- Holds up the rear of a delivery robot's plastic top cap; two per robot, 50 a year.
- It stands on a metal deck, 5 mm thick, with an M4 thread on the foot's axis.
- The cap's underside is 86 mm above the deck at the axis. It is an arc of 1,312 mm radius and slopes down to the rear there by 16.6°.
- The cap is 6 mm thick and has a 13 mm hole over the foot, later closed by a snap-in plug. The plug's barbs open to 14 mm and end 2 mm below the cap.
- The cap has to come off from above, with one hand tool, and nothing may be left standing loose under it.
- A person may lean on it with 150 N over one foot.

To leave nothing standing loose, the foot stays with the cap: its head is bonded on and its screw is driven down through it. That makes it a hollow pillar with a slanted, slightly curved top, awkward to machine but simple to sinter in PA12.

The shaft is 18 mm across with a 9 mm bore, which passes the 7.6 mm head of an M4 screw. At the bottom a 7 mm floor takes the clamping force, and a 12 mm screw then uses the deck's full 5 mm of thread. Leaning with 150 N makes 0.8 MPa in the 191 mm² of the shaft.

The head widens to 36 mm and is cut to the cap's arc, less a thin glue line. A recess 20 mm wide and 8 deep gives the plug's barbs room to spring open. The ring left for the bond is about 700 mm².

The model, in build123d:

```python
"""Rear foot. The deck's top is at z = 1045, the foot's axis at x = 0, y = 135, and the robot's rear towards +y."""

import math
from build123d import *

UP = (0, 0, 1)
RIGHT = (1, 0, 0)
FORE = (0, -1, 0)
CLEAR = {2.5: 2.9, 3: 3.4, 4: 4.5, 5: 5.5, 6: 6.6, 8: 9}
FAR = 400
RIM_R, RIM_Y, RIM_Z = 1300, -240, 1174
LIGHT_H = 12
GLUE_LINE = 0.2
TOP_Z = 1040
DECK_T = 5
TOP_TOP = TOP_Z + DECK_T
CAP_FEET = ((130, -60), (135, 135))
CAP_FOOT_D = (18, 36)
FOOT_BORE = 9
FOOT_FLOOR = 7
PLUG_ROOM = (20, 8)


def rod(d, start, way, length):
    return Solid.make_cylinder(d / 2, length, Plane(start, z_dir=way))


def under_rim(lift=0.0):
    """All that lies under an arc of radius RIM_R + lift; at a lift of 12 it is the cap's underside."""
    return rod(2 * (RIM_R + lift), (-FAR, RIM_Y, RIM_Z - RIM_R), RIGHT, 2 * FAR).rotate(Axis((0, RIM_Y, RIM_Z - RIM_R), RIGHT), 180)


def rim_angle(y, lift=0.0):
    return math.asin((y - RIM_Y) / (RIM_R + lift))


y = CAP_FEET[1][1]

top = RIM_Z - RIM_R + (RIM_R + LIGHT_H) * math.cos(rim_angle(y, LIGHT_H))
with BuildPart() as foot:
    with BuildSketch(Plane((0, y, 0), x_dir=RIGHT, z_dir=FORE)):
        Polygon((0, TOP_TOP), (CAP_FOOT_D[0] / 2, TOP_TOP), (CAP_FOOT_D[0] / 2, top - 26), (CAP_FOOT_D[1] / 2, top - 10), (CAP_FOOT_D[1] / 2, top + 10), (0, top + 10), align=None)
    revolve(axis=Axis((0, y, 0), UP))
    add(under_rim(LIGHT_H - GLUE_LINE / 2), mode=Mode.INTERSECT)
    add([rod(CLEAR[4], (0, y, TOP_TOP), UP, FOOT_FLOOR), rod(FOOT_BORE, (0, y, TOP_TOP + FOOT_FLOOR), UP, FAR), rod(PLUG_ROOM[0], (0, y, top - PLUG_ROOM[1]), UP, FAR)], mode=Mode.SUBTRACT)

result = foot.part
```
